A drone's battery slides in and plugs through a window in the body. This seal keeps rain out of that window while the battery is latched.

- Window: 28 x 11.5 mm, its centre being the datum.
- Sealing face on the body: flat, 18.5 mm to each side, 10.25 mm up, and 9.75 mm down to the floor of the battery's bay.
- The battery's face stands parallel, 2.6 mm away at the bottom and 2.8 mm at the top. It arrives square to the window and may overshoot by 0.4 mm.
- The plug's flange, 27 x 10.5 mm, lies in that gap, in line with the window, and must not touch the seal.
- It should also push the battery back against its latches, to take up play.
- Outdoors, -20 to +45 °C; squeezed anew at each battery change.
- 12,000 a year.

The battery closes straight onto the seal, so a flat frame in pure compression is enough; nothing wipes across it. I cut it from adhesive-backed foam with a steel-rule die and stick it to the body, where it stays when the battery leaves.

The foam is closed-cell EPDM, as open cells would let rain soak through, and 4 mm thick. In gaps of 2.6 to 2.8 mm it is squeezed by 30 to 35%, which seals and also pushes the pack onto its latches. At full overshoot 2.2 mm remains, so it is not crushed flat.

The frame is 4 mm wide. That makes it 36 x 19.5 mm outside, 0.5 mm inside the sealing face at the top and sides and level with the bay's floor below. The opening matches the window and clears the plug's flange by 0.5 mm all round. Corners are rounded, 1 mm outside and 0.5 mm inside.

The part in CadQuery (millimetres):

```python
"""Plug gasket. A frame of foam round the body's window for the plug. It also presses the battery against its latches.

x runs across and y is the height in the aircraft, so the window's centre lies at (0, 142.75). The face at z = 4 sticks to the body.
"""

import cadquery as cq

PLUG_WINDOW, PLUG_GASKET = (14, 137, 148.5), 4  # half width, sill and top of the body's window; width and thickness of the foam, which the latched battery squeezes by a third
PLUG_GASKET_CORNERS = (1, 0.5)

half_width, sill, top = PLUG_WINDOW
width, height = 2 * half_width, top - sill

opening = (
    cq.Workplane("XY", origin=(0, (sill + top) / 2, 0))
    .rect(width, height)
    .extrude(PLUG_GASKET)
    .edges("|Z")
    .fillet(PLUG_GASKET_CORNERS[1])
)

gasket = (
    cq.Workplane("XY", origin=(0, (sill + top) / 2, 0))
    .rect(width + 2 * PLUG_GASKET, height + 2 * PLUG_GASKET)
    .extrude(PLUG_GASKET)
    .edges("|Z")
    .fillet(PLUG_GASKET_CORNERS[0])
    .cut(opening)
)

result = gasket
```
